Support a live 400 V copper busbar above an earthed steel deck. The bar's underside is 50 mm over the deck's top face, directly above the foot.

An M6 bolt comes up through the 1.5 mm deck and another comes down through the 5 mm bar. Each enters up to 10 mm, and the two must stay insulated from each other. The fitter needs a way to stop the support from turning while both are tightened.

Cable pull can reach the bar. In the worst case the support alone takes 351 N sideways, at the bar's mid-thickness. The bar runs hot in 40 °C air. Insulation must stand a 6 kV impulse, with at least 5.5 mm through air and 6.3 mm along the surface.

Keep within 20 mm of the axis. We need 3,000 a year.

The piece must insulate, stay stiff when hot and hold two steel bolts. Glass-filled polyester moulding compound does not soften as a thermoplastic would. It is compression moulded round a brass M6 insert at each end.

The inserts are 13 mm long, so 24 mm of solid plastic separates them in the 50 mm height. The surface path from bar to deck is longer than 50 mm.

The ends are 20 mm in diameter, to leave a wall round the 9 mm hexagonal inserts. Between them the post narrows to 13 mm. At mid-height a hexagon, 22 mm across flats and 4 mm thick, takes a spanner and lengthens the surface path.

The lower end of the waist, 36 mm below the load, is the weakest place: 351 × 36 / 216 = 59 MPa. The compound bears roughly 90 MPa in bending. The roots of the waist have 1 mm radii.

CAD program (build123d, mm):

```python
"""Grid post."""

from build123d import *

UP = (0, 0, 1)
DOWN = (0, 0, -1)
HANGING = (Align.CENTER, Align.CENTER, Align.MAX)
T = 1.5  # depth of a hole, unless another is given
GRID_POST_H = 50
POST_D, POST_WAIST, POST_HEX, POST_ROOT = 20, 13, (22, 4), 1  # the hexagon across flats, high
INSERT_AF, INSERT_L, INSERT_TAP, INSERT_GROOVE = 9, 13, 11, (8, 2.5)  # DIN 16903 M6, closed


def at(x=0, y=0, z=0, way=UP):
    """A place whose z axis points along way."""
    return Location(Plane((x, y, z), x_dir=(0, 1, 0) if way[0] else (1, 0, 0), z_dir=way))


def pierce(places, d, depth=T):
    """Holes from the face at each place into the piece."""
    with Locations(*places):
        Cylinder(d / 2, depth, align=HANGING, mode=Mode.SUBTRACT)


def post_ends(height):
    return [at(way=DOWN), at(z=height)]


def make_post_insert():
    """Its mouth lies on z = 0. The hexagon takes the torque, the groove the pull."""
    root, wide = INSERT_GROOVE
    with BuildPart() as insert:
        Cylinder(root / 2, INSERT_L, align=HANGING)
        for z in (0, -(INSERT_L + wide) / 2):
            extrude(hex_socket(z, INSERT_AF), (wide - INSERT_L) / 2)
        pierce([at()], 6, INSERT_TAP)
    return insert.part


def hex_socket(z, flats):
    with BuildSketch(Plane.XY.offset(z)) as socket:
        RegularPolygon(flats / 2, 6, major_radius=False)
    return socket.sketch


height = GRID_POST_H

flats, high = POST_HEX
end, waist, corner, middle = POST_D / 2, POST_WAIST / 2, 0.6 * flats, height / 2
half = [(0, 0), (end, 0), (end, INSERT_L), (waist, INSERT_L + end - waist), (waist, middle - high / 2 - POST_ROOT), (corner, middle - high / 2)]
insert = make_post_insert()
with BuildPart() as post:
    with BuildSketch(Plane.XZ) as profile:
        Polygon(*half, *[(r, height - z) for r, z in reversed(half)], align=None)
        fillet(profile.vertices().group_by(Axis.X)[1], POST_ROOT)
    revolve()
    extrude(hex_socket(0, flats), height, mode=Mode.INTERSECT)
    with Locations(*post_ends(height)):
        add(insert, mode=Mode.SUBTRACT)
    pierce(post_ends(height), INSERT_GROOVE[0] - 1, INSERT_L)

result = post.part
```
